Close the rear end of a 12 mm air cylinder, 8,000 times a year. Nothing passes through and the piston never touches this part, so it only has to hold air.

All depths are from the body's rear face. The mouth is 13 mm wide to 5.5, then narrows at 20 degrees a side to the 12.00 bore. A retaining ring bears on the part at 3.5. An air hole opens into the bore from 11.5 onward and must stay free.

It seals on the bore with a 9.5 x 1.5 O-ring. Proof pressure is 1.05 MPa over the full bore, which pushes 119 N against the ring. Clean, dry air inside; an ordinary workshop outside.

119 N on a plug this size is little, so plastic will do, and at 8,000 a year moulding beats turning. I choose acetal for its stable size. The cap is 7.5 mm long and ends 11.0 deep, 0.5 mm short of the air hole.

A 12.8 mm flange, 2 mm thick, takes the ring. A 20 degree cone leads to the 11.8 mm spigot and keeps the cap from going in too far. The O-ring's groove has a 9.6 mm root for a 20% squeeze.

Solid, it would sink as it cools and spoil the groove, so it is cored from the back: 6.4 mm wide, with a 2 mm end wall and about 1.7 mm under the groove. The end wall sees under 3 MPa at proof. Two slides form the groove, and their seams cross the O-ring's seat, so they must close flush; a leak test will show it.

The model, in build123d:

```python
"""Rear cap. z = 0 is its outer face, 3.5 mm deep from the body's rear face, and z runs on into the bore."""

import math
from build123d import *

BORE = 12
LEAD = 0.3  # lead-in chamfer
RAMP_ANGLE = 20  # lead-in for seals (ISO 3601-2)
MOUTH_D = 13
REAR_MOUTH_L = 5.5
RING_SEAT = 3.5
COVER_PLAY = 0.1
DRAFT = 1
O_ROOT_D = 9.6
O_GROOVE_W = 2
CAP_O_RING_Z = 5
CAP_L, CAP_CORE_D, CAP_WALL = 7.5, 6.4, 2
CAP_FLANGE = REAR_MOUTH_L - RING_SEAT
BASE = (Align.CENTER, Align.CENTER, Align.MIN)


def ramp_length(large, small):
    """Length of a lead-in between two diameters."""
    return (large - small) / 2 / math.tan(math.radians(RAMP_ANGLE))


def turned(*profile):
    """A solid of revolution about z, from (diameter, z) corners."""
    with BuildPart(mode=Mode.PRIVATE) as part:
        with BuildSketch(Plane.XZ):
            with BuildLine():
                Polyline([(d / 2, z) for d, z in profile], close=True)
            make_face()
        revolve(axis=Axis.Z)
    return part.part


def ring_groove(root, width, z):
    """Cutter for a seal's groove."""
    return turned((root, z - width / 2), (MOUTH_D, z - width / 2), (MOUTH_D, z + width / 2), (root, z + width / 2))


flange, spigot = MOUTH_D - 2 * COVER_PLAY, BORE - 2 * COVER_PLAY
with BuildPart() as cap:
    Cylinder(flange / 2, CAP_FLANGE, align=BASE)
    with Locations((0, 0, CAP_FLANGE)):
        Cone(flange / 2, spigot / 2, ramp_length(flange, spigot), align=BASE)
    Cylinder(spigot / 2, CAP_L, align=BASE)
    chamfer(cap.edges().sort_by(Axis.Z)[-1], LEAD)
    add(ring_groove(O_ROOT_D, O_GROOVE_W, CAP_O_RING_Z), mode=Mode.SUBTRACT)
    with BuildSketch():
        Circle(CAP_CORE_D / 2)
    extrude(amount=CAP_L - CAP_WALL, taper=2 * DRAFT, mode=Mode.SUBTRACT)
    fillet(cap.edges().filter_by(GeomType.CIRCLE).sort_by(SortBy.RADIUS)[0], CAP_WALL / 2)

result = cap.part
```
